Two of these join the roof of a mower's dock to its upright arms; 100,000 a year, outdoors.

Datum: centre of the arm's top end. The arm is a 30 × 10 mm steel tube, 30 mm across the dock, with a 5.2 mm cross hole 21 mm down. The roof's rail is a steel channel 23 mm wide with 2 mm flanges. It turns on a pin 22 mm ahead and 9 mm down. Both pins are 5 mm thick, with 35.8 mm between head and clip.

Shut, the rail slopes up 7.8° toward the front and must rest here. Its lower edges are flat from 30 to 48 mm ahead of the pin, 27.6 mm above it. Open, it stands upright with its end 11.5 mm above the pin, and must rest again.

Per block, allow 50 N at 569 mm ahead of the pin, plus 8 N of roof weight at 257 mm.

The long roof makes this a lever problem. Resting 32.5 mm ahead of the pin, the rail presses with (50 × 569 + 8 × 257) / 32.5 = 940 N. Glass-filled nylon carries that and can be moulded as one piece for either side.

The block is a sleeve over the arm with an open box ahead of it. The rail's two flanges land on the box's 3 mm front wall: 940 N over 2 × 2 × 3 mm is 78 MPa. That is high for damp nylon, so this edge needs a load test. The cheeks are 4 mm thick at the foot, for the rail's pin; the arm's pin goes through the sleeve. Four ribs inside guide the rail with 0.3 to 0.4 mm of play on each side at the pin.

The sleeve has walls of about 2.3 mm and a 2.5 mm cap on the arm's end. The open rail stands on that cap. The front leans forward to reach the rest point. The box draws vertically; a side core makes both pin holes.

CAD program (CadQuery, mm):

```python
"""Hinge block. A sleeve on the arm's end and a box for the rail's lugs; the shut roof rests on the box's front wall.

The centre of the arm's top end lies at (227, 0, 215). The front is toward -x, the right toward +y, and z points up.
"""

import math
import cadquery as cq

WALL = 2.5  # mouldings
RIB = 1.5
FAR = 500  # reach of cutting bodies
HINGE_X = 205
HINGE_Z = 206
ARM_W = 30
ARM_T = 10
ARM_X = 227
ARM_TOP = 215
BLOCK_Z, BLOCK_FRONT, BLOCK_SEAT, BLOCK_CHEEK, BLOCK_PIN_Z = 182, (187, 175), -22.5, 4, 194
BLOCK_CORNER, BLOCK_MARKS = 8, [(201, 218, 11, 8.6), (203, 194, 11, 8.6), (193, 203, 7, 0)]  # rings and a dimple in the right cheek: x, z, outside, inside
PIN_D = 5
ROOF_AT = (-61, 0, 293)
ROOF_SLOPE = 7.8
RAIL_W = 23


def slope(degrees):
    return math.tan(math.radians(degrees))


def tapered(x0, x1, half_y, r, z0, z1, draft):
    """A rounded oblong at z0, narrowing by the draft toward z1."""

    def plan(z, inset):
        sketch = cq.Sketch().rect(x1 - x0 - 2 * inset, 2 * (half_y - inset)).vertices().fillet(r - inset)
        return sketch.moved(cq.Location(cq.Vector((x0 + x1) / 2, 0, z)))

    return cq.Workplane("XY").placeSketch(plan(z0, 0), plan(z1, abs(z1 - z0) * slope(draft))).loft(ruled=True)


def block_front(shift=0):
    """All that lies ahead of the hinge block's leaning front, which curves in at its foot."""
    (x0, x1), rise = BLOCK_FRONT, 55
    lean, height = 2 * (x0 - x1), 2 * rise + 1
    x = x0 + shift * (math.hypot(lean, height) - lean) / height
    z = BLOCK_Z - 1 + shift
    side = (
        cq.Workplane("XZ", origin=(0, 50, 0))
        .polyline([(x, z), (FAR, z), (FAR, z + height), (x - lean, z + height)])
        .close()
        .extrude(100)
        .edges(cq.selectors.NearestToPointSelector((x, 0, z)))
        .fillet(BLOCK_CORNER - shift)
    )
    ahead = cq.Workplane("XY", origin=(100, 0, BLOCK_Z - rise)).box(
        x0 + BLOCK_CORNER - 2 - 100, 80, 2.5 * rise, centered=(False, True, False)
    )
    return ahead.cut(side)


half, sleeve_front, cap = ARM_W / 2 + WALL + 0.3, ARM_X - ARM_T / 2 - WALL - 0.2, ARM_TOP + WALL

# box, with guide ribs for the rail inside its cheeks
guide_in, guide_out = RAIL_W / 2 + 0.45, half - 1
guide_h = HINGE_Z + 12 - (BLOCK_Z - 2)
grow = guide_h * slope(0.5)
guides = (
    cq.Workplane("XY", origin=(HINGE_X, 0, BLOCK_Z - 2))
    .rarray(10, guide_in + guide_out, 2, 2)
    .rect(RIB + 2 * grow, guide_out - guide_in + 2 * grow)
    .extrude(guide_h, taper=0.5)
)
cavity = (
    tapered(160, sleeve_front, half - BLOCK_CHEEK, 1, BLOCK_Z - 1, 246, -0.5)
    .cut(block_front(3))
    .cut(guides)
)
block = tapered(160, sleeve_front + 1, half, 1, BLOCK_Z, 245, 0.5).cut(cavity)

# leaning front, seat of the roof and slope down to the sleeve
roof = (
    cq.Workplane("XY")
    .box(2 * FAR, 2 * FAR, 50 - BLOCK_SEAT, centered=(True, True, False))
    .translate((0, 0, BLOCK_SEAT))
    .rotate((0, 0, 0), (0, 1, 0), ROOF_SLOPE)
    .translate(ROOF_AT)
)
above_sleeve = (
    cq.Workplane("XZ")
    .polyline([(sleeve_front, cap), (208, 236), (208, 260), (240, 260), (240, cap)])
    .close()
    .extrude(50, both=True)
)
block = block.cut(block_front()).cut(roof).cut(above_sleeve)

# sleeve on the arm
block = block.union(tapered(sleeve_front, ARM_X + ARM_T / 2 + WALL + 0.2, half, 1, BLOCK_Z, cap, 0.5))
bore_x, bore_y = ARM_T / 2 + 0.15, ARM_W / 2 + 0.15
block = block.cut(tapered(ARM_X - bore_x, ARM_X + bore_x, bore_y, 1.5, ARM_TOP, BLOCK_Z - 1, -0.5))

# pin holes
block = block.cut(
    cq.Workplane("XZ", origin=(0, 60, 0))
    .pushPoints([(HINGE_X, HINGE_Z), (ARM_X, BLOCK_PIN_Z)])
    .circle((PIN_D + 0.2) / 2)
    .extrude(85)
)

# marks in the right cheek
for x, z, outside, inside in BLOCK_MARKS:
    mark = cq.Workplane("XZ", origin=(x, ARM_W / 2 + WALL - 0.5, z)).circle(outside / 2)
    if inside:
        mark = mark.circle(inside / 2)
    block = block.cut(mark.extrude(-5))

result = block
```
